- Fixes the lower edge of a robot's outer shell to its base plate, at one of six points per shell.
- Shell: upright 2.5 mm steel sheet, painted. Its lower edge is level with the base plate's flat top and 0.5 mm outside the plate. Its outside must stay free of screws and marks.
- Base plate: an M5 thread, 14.5 mm inward from the shell's inner face, screwed from above.
- Scanner stand: at two of the front shell's six points, its 3 mm sheet foot lies on the base plate straight ahead of the part, with its edge 25.5 mm inward from the shell's inner face.
- The shell's corners are rolled, so its face may stand up to 1 mm in or out of place.
- Load: a 250 N push on the shell; take it all on one point.
- The shell comes off for service.
- 3,600 a year.

The shell goes flat through the rolls, so nothing can be bent inward from its edge beforehand. A separate small angle, spot welded inside after rolling, gives it a foot and leaves no screw outside. A broad, flat electrode on the outside keeps the welds' marks faint, and what still shows is dressed smooth before painting.

I cut it from 2.5 mm DC01, like the shell, so that the two weld evenly and take the same paint. The upright leg is 24 mm high and 24 mm wide, enough for the weld electrodes. The foot reaches 23 mm inward, which leaves metal beyond the screw's head. The scanner stand allows little more: with the shell's face 1 mm in, a 25 mm foot would reach 26 mm and foul the stand by 0.5 mm, while this one clears it by 1.5 mm.

The hole is a slot, 5.5 mm wide and 8 mm long, pointing inward. It lets the foot shift 1.5 mm either way on its M5 screw, more than the rolled shell's scatter.

The bend is loaded most: with the welds halfway up the leg, 250 N × 12 mm on 24 × 2.5 mm gives 120 MPa, below DC01's yield. With one bend and one slot, the part stays simple at this number.

CAD program (FreeCAD, mm):

```python
"""Foot tab."""

import math
import FreeCAD as App
import Part
from FreeCAD import Vector

SHELL_T = 2.5
TAB_DEPTH, TAB_W, TAB_LEG, TAB_HOLE, FOOT_SLOT = 23, 24, 24, 17, 8  # tabs, spot welded into the end shells after rolling; the depth clears the scanner stand
CLEAR = {3: 3.4, 4: 4.5, 5: 5.5, 6: 6.6, 8: 9}  # clearance holes

TAB_EYE = Vector(0, TAB_HOLE - SHELL_T, 0)


def shell_tab():
    """Its back is y = 0, its foot lies on z = 0."""
    x = -TAB_W / 2
    inner = SHELL_T  # radius inside the bend
    outer = inner + SHELL_T
    mid_outer = outer - outer * math.sqrt(0.5)
    mid_inner = outer - inner * math.sqrt(0.5)
    back_top = Vector(x, 0, TAB_LEG)
    back_bend = Vector(x, 0, outer)
    foot_bend = Vector(x, outer, 0)
    foot_end = Vector(x, TAB_DEPTH, 0)
    foot_end_top = Vector(x, TAB_DEPTH, SHELL_T)
    foot_bend_top = Vector(x, outer, SHELL_T)
    front_bend = Vector(x, SHELL_T, outer)
    front_top = Vector(x, SHELL_T, TAB_LEG)
    section = Part.Wire([
        Part.LineSegment(back_top, back_bend).toShape(),
        Part.Arc(back_bend, Vector(x, mid_outer, mid_outer), foot_bend).toShape(),
        Part.LineSegment(foot_bend, foot_end).toShape(),
        Part.LineSegment(foot_end, foot_end_top).toShape(),
        Part.LineSegment(foot_end_top, foot_bend_top).toShape(),
        Part.Arc(foot_bend_top, Vector(x, mid_inner, mid_inner), front_bend).toShape(),
        Part.LineSegment(front_bend, front_top).toShape(),
        Part.LineSegment(front_top, back_top).toShape(),
    ])
    return Part.Face(section).extrude(Vector(TAB_W, 0, 0))


def make_foot_tab():
    r = CLEAR[5] / 2
    half = FOOT_SLOT / 2 - r
    a = TAB_EYE + Vector(r, -half, 0)
    b = TAB_EYE + Vector(r, half, 0)
    c = TAB_EYE + Vector(-r, half, 0)
    d = TAB_EYE + Vector(-r, -half, 0)
    slot = Part.Wire([
        Part.LineSegment(a, b).toShape(),
        Part.Arc(b, TAB_EYE + Vector(0, FOOT_SLOT / 2, 0), c).toShape(),
        Part.LineSegment(c, d).toShape(),
        Part.Arc(d, TAB_EYE - Vector(0, FOOT_SLOT / 2, 0), a).toShape(),
    ])
    return shell_tab().cut(Part.Face(slot).extrude(Vector(0, 0, SHELL_T)))


result = make_foot_tab()
Part.show(result)
```
